Please design the tread for a pallet cart's wheels. The cart has eight, so 1600 a year.

The aluminium core is 50 mm wide and 101 mm in diameter, with a rim raised to 110 mm that starts 3 mm in from each face. The axle runs 62.5 mm above a steel ledge. A wheel normally carries 2.2 kN, and 4.4 kN when a rail is uneven and half the wheels hang free. Driven wheels pass up to 40 N m, when half of them hang free. The ledge can be wet and gritty, and may lean 1 degree either way. Top speed is 1 m/s. The tread must not creep sideways off its core.

With 4.4 kN on a small wheel, the tread has to be hard but still grip wet steel. I choose TPU of 95 Shore A, moulded directly round the blasted and primed core. At 1600 a year one mould is justified, and no separate fitting is needed.

The axle's height fixes the diameter at 125 mm. That leaves 7.5 mm of material over the rim and almost 12 mm at the edges, where the tread reaches down on both sides of the rim. These shoulders stop it from creeping sideways even if the bond weakens. Torque asks little: 40 N m at 55 mm radius is 730 N, spread over some 15,000 mm² of rim.

The running face falls away by 1 degree from the middle to each edge, so on a leaning ledge the wheel doesn't ride on its corner. The outer edges are rounded to 3 mm.

The model, in build123d:

```python
"""Wheel tyre."""

import math
from build123d import *

WHEEL_D = 125
WHEEL_W = 50
CORE_D = 101
RIM_D = 110
TYRE_LIP = 3
TYRE_CROWN = 1


def outline(points, plane=Plane.XY):
    """A sketch through corners (u, v) or (u, v, size): a positive size rounds the corner, a negative one chamfers it."""
    corners = [p[:2] for p in points]
    clockwise = sum(a[0] * b[1] - a[1] * b[0] for a, b in zip(corners, corners[1:] + corners[:1])) < 0
    with BuildSketch(plane) as sketch:
        Polygon(*(corners[::-1] if clockwise else corners), align=None)
        for u, v, size in (p for p in points if len(p) == 3):
            corner = sketch.vertices().sort_by_distance((u, v, 0))[0]
            fillet(corner, size) if size > 0 else chamfer(corner, -size)
    return sketch.sketch


def turned(points):
    """The half section of a round piece about Z, from corners (diameter, z) or (diameter, z, size)."""
    return outline([(p[0] / 2, *p[1:]) for p in points], Plane.XZ)


def raised_rim(core, rim, width):
    return [(core, TYRE_LIP), (rim, TYRE_LIP, 1), (rim, width - TYRE_LIP, 1), (core, width - TYRE_LIP)]


core = CORE_D
rim = RIM_D
outside = WHEEL_D
width = WHEEL_W
edge = 3

side = outside - width * math.tan(math.radians(TYRE_CROWN))
with BuildPart() as part:
    revolve(turned([(core, 0), *raised_rim(core, rim, width), (core, width), (side, width, edge), (outside, width / 2), (side, 0, edge)]), Axis.Z)

result = part.part
```
